Wet compressed air enters a filter bowl from above. Please design the part that sets it spinning, so that water is thrown onto the bowl's wall.

Depths are from the housing's flat ceiling. The air comes down on one side only, through an opening that lies outside a 28 mm circle round the axis. A cap with an M24 sleeve passes through the middle. Its 30 mm flange, at 10 mm depth, clamps this part against the ceiling. The bowl surrounds it: 39 mm inside at 1 mm depth, narrowing to 34.8 mm at 8 mm. The bowl is pulled off downward for service, and the air leaves downward between flange and bowl.

Flow reaches 3,000 l/min of free air at 10 bar supply. Surroundings are 0 to 50 °C. We build 20,000 units a year, with one in each.

Air that arrives on one side has to spread round the axis before it is turned. The vanes therefore start 4 mm below the ceiling and end at 8 mm.

Twelve vanes lean 46° from vertical. Between them about 190 mm² is open across the flow. At 10 bar, 3,000 l/min is 50/11 = 4.5 l/s, so the air leaves them at about 24 m/s, 17 m/s of it sideways.

The 10 mm high hub is the spacer that the flange clamps. Its bore clears the sleeve's thread, and its 27 mm outside the air opening. The vanes reach 34.5 mm across, which leaves nearly 0.2 mm to the bowl at their lower edge, so little air slips past and the bowl still pulls off.

I mould it in acetal, which water does not corrode. Seen from above, neighbouring vanes stay about 1 mm apart at the hub and 3 mm at the tips. So a plain two-part tool can form them.

The part in FreeCAD (millimetres):

```python
"""Vane ring. z counts up from the cap's flange, so the housing's ceiling is at z = 10.

CEILING_Z and CAP_Z (the flange) are heights from the axis of the housing's ports; only their difference matters here.
"""

from math import radians, tan

import FreeCAD as App
import Part
from FreeCAD import Vector

DEEP_DRAFT = 0.55
PLAY = 0.2  # a side, between mouldings
CEILING_Z = -29
CAP_THREAD = 24
CAP_Z = -39
VANES, VANE_D, VANE_HUB_D = 12, 34.5, 27
VANE = [(-3, 2), (-1.2, 2), (3, 6), (1.2, 6)]
ORIGIN, Z_AXIS = Vector(0, 0, 0), Vector(0, 0, 1)


def lean(length, angle=DEEP_DRAFT):
    return abs(length) * tan(radians(angle))


def turned(*outline):
    """Revolves an outline of (r, z) about z."""
    points = [Vector(r, 0, z) for r, z in outline]
    face = Part.Face(Part.makePolygon(points + points[:1]))
    return face.revolve(ORIGIN, Z_AXIS, 360)


def prism(width, *outline):
    """Extrudes an outline of (y, z) evenly to both sides of the YZ plane."""
    points = [Vector(-width / 2, y, z) for y, z in outline]
    face = Part.Face(Part.makePolygon(points + points[:1]))
    return face.extrude(Vector(width, 0, 0))


high = CEILING_Z - CAP_Z
vane = prism(6.4, *VANE).translated(Vector(16, 0, 0))
vane = vane.common(Part.makeCylinder(VANE_D / 2, high))
vanes = [vane.rotated(ORIGIN, Z_AXIS, i * 360 / VANES) for i in range(VANES)]

r = VANE_HUB_D / 2
hub = turned((0, 0), (r - 0.1, 0), (r, VANE[0][1]), (r, VANE[-1][1]), (r - 0.1, high), (0, high))
ring = hub.multiFuse(vanes).removeSplitter()

bore_r = CAP_THREAD / 2 + PLAY
ring = ring.cut(Part.makeCone(bore_r, bore_r - lean(high), high))

result = ring.removeSplitter()
Part.show(result)
```
